Nine LEDs behind a round smoked window show a car charger's state. This part turns the nine points into one even patch of light that can be read from 5 m. Origin: the window's axis on the front face of the LED board; z towards the window; mm.

- The LED board lies at z 0. Two 2.9 screws come through it from behind at (±36, 0) and end in housing posts 6.2 across, whose tips stand at z 2.
- The board's plug takes up its front from y 23 upwards.
- The housing has a ledge with a 43 hole, from z 11 to 13.5.
- The window's rim begins at z 14.5; nothing may touch it.
- Inside a sealed box, up to 70 °C. No load but the screws.

An even patch needs a scattering material and some distance from the LEDs. Opal polycarbonate gives the first and stands 70 °C. For the second, the part is a cup whose roof lies 11.5 above the board: its top ends level with the ledge at z 13.5, 1 mm short of the window's rim.

The cup is 42 across at its foot and narrows by 1.5° of draft, so it passes the 43 hole with at least 0.5 all round. Wall and roof are both 2 thick, and the top edge is rounded by 2.

The foot is a bar 10 wide with rounded ends, not a full disc, so the board's plug stays free. Its ears are 2 thick and fill the space between board and posts. The same two screws therefore hold board and diffuser, through 3.2 holes. It is injection moulded in a plain two-plate mould.

The part in CadQuery (millimetres):

```python
"""Diffuser."""

from math import radians, tan
import cadquery as cq

DRAFT = 1.5
SEAT_Z = 39.5
SEAT_BORE = 43
CLEAR_M3 = 3.2
FRONT_Z, DIFFUSER_T, EAR_X = 26, 2, 36
EARS = [(-EAR_X, 0), (EAR_X, 0)]


def lean(height, draft=DRAFT):
    return abs(height) * tan(radians(draft))


def boss(d, height):
    """A solid post that narrows from its foot to its top."""
    return (
        cq.Workplane("XZ")
        .polyline([(0, 0), (d / 2, 0), (d / 2 - lean(height), height), (0, height)])
        .close()
        .revolve(360, (0, 0, 0), (0, 1, 0))
    )


height = SEAT_Z - FRONT_Z
ears = (
    cq.Workplane("XY")
    .slot2D(2 * EAR_X + 10, 10)
    .pushPoints(EARS)
    .circle(CLEAR_M3 / 2)
    .extrude(DIFFUSER_T)
)
dome = boss(SEAT_BORE - 1, height).faces(">Z").edges().fillet(DIFFUSER_T)
diffuser = ears.union(dome).cut(boss(SEAT_BORE - 1 - 2 * DIFFUSER_T, height - DIFFUSER_T))

result = diffuser
```
